Forty of these a year: a rocking bar with a pivot in the middle and a wheel leg at each end. Two work as a parallelogram on each side of a rover.

Datum: the pivot axis and the tyre's middle plane, in which the bar should lie.
- Pivot: two flanged ball bearings, 6 x 13 x 5 mm, flange 15 mm across and 1.1 mm thick. The frame's spacer meets the inner one's flange 14.6 mm inboard.
- Legs: 5 mm pins at ±90 mm, in flanged bushes 7 mm outside and 3.5 mm long, of which 1 mm is flange. The leg's slot is 7.4 mm wide, and its floor is 7.4 mm beyond the pin.
- Stop: an 11.2 mm round, 24 mm from the pivot, must halt the bar's edge at 52.5 degrees.
- Tyre: at that tilt the tread comes within 13.2 mm of the pin line, under the pivot.

A side knock on a wheel gives each bar 20 N sideways and 3.8 N m of twist at its end.

Twist is the load that counts, so the bar is solid 6061, milled and anodised, and not pocketed. Two bushes and their flanges fit the leg's slot if the bar is 5 mm thick: 7 mm in 7.4.

The stop sets the width. At 52.5 degrees the edge must lie 24 cos 52.5 - 5.6 = 9 mm from the pin line, so the bar is 18 mm wide. It tapers over the last 20 mm to ends of 6.5 mm radius, which clear the slot's floor by 0.9 mm. Beside the pin hole it is still 14 mm wide; 3.8 N m makes about 41 MPa of shear there, a quarter of what 6061 stands.

At the pivot a boss makes the bearing bore 16 mm long, and its 16.5 mm outside backs the inner bearing's flange. The bar also swells to 11 mm radius round the bore, but on the upper edge only. Below, it stays at 9 mm and keeps 4 mm from the tyre. Boss, outline and all bores are cut in one set-up, so the three axes stay parallel.

The part in CadQuery (millimetres):

```python
"""Bogie bar. Solid from end to end: a side force at the tyre bends and twists it."""

from math import acos, atan2, cos, degrees, hypot, radians, sin, sqrt
import cadquery as cq

BAR_HALF = 90
LEAD_IN = 0.3
BAR_W, BAR_T, BAR_END_R, BAR_BOSS_R, BAR_TAPER = 18, 5, 6.5, 11, 20
BAR_BOSS_L, BAR_BOSS_D = 16, 16.5
F686 = (6, 13)


def polar(origin, length, angle):
    return origin[0] + length * cos(radians(angle)), origin[1] + length * sin(radians(angle))


SIDES = (-1, 1)


def bar_blank():
    """The pivot's boss swells on the upper edge only: the raised tyre passes close under the lower bar"""
    side = BAR_W / 2
    tangent = degrees(atan2(side, -BAR_TAPER) - acos(BAR_END_R / hypot(BAR_TAPER, side)))
    x, y = polar((BAR_HALF, 0), BAR_END_R, tangent)
    shoulder = BAR_HALF - BAR_TAPER
    swell = sqrt(BAR_BOSS_R**2 - side**2)
    return (
        cq.Workplane("XY")
        .moveTo(x, -y)
        .threePointArc((BAR_HALF + BAR_END_R, 0), (x, y))
        .lineTo(shoulder, side)
        .lineTo(swell, side)
        .threePointArc((0, BAR_BOSS_R), (-swell, side))
        .lineTo(-shoulder, side)
        .lineTo(-x, y)
        .threePointArc((-BAR_HALF - BAR_END_R, 0), (-x, -y))
        .lineTo(-shoulder, -side)
        .lineTo(shoulder, -side)
        .close()
        .extrude(BAR_T / 2, both=True)
        .edges(cq.selectors.BoxSelector((-BAR_BOSS_R, side - 0.01, -1), (BAR_BOSS_R, side + 0.01, 1)))
        .fillet(8)
    )


boss = (
    cq.Workplane("XY", origin=(0, 0, -BAR_T / 2))
    .circle(BAR_BOSS_D / 2)
    .extrude(BAR_T - BAR_BOSS_L)
)

bar = (
    bar_blank()
    .union(boss)
    .faces(">Z")
    .workplane(origin=(0, 0, 0))
    .hole(F686[1])
    .pushPoints([(s * BAR_HALF, 0) for s in SIDES])
    .hole(7)
)

# chamfered ends of the bores
result = (
    bar.edges("%CIRCLE")
    .filter(lambda e: e.IsClosed() and e.radius() < F686[1] / 2 + 0.01)
    .chamfer(LEAD_IN)
)
```
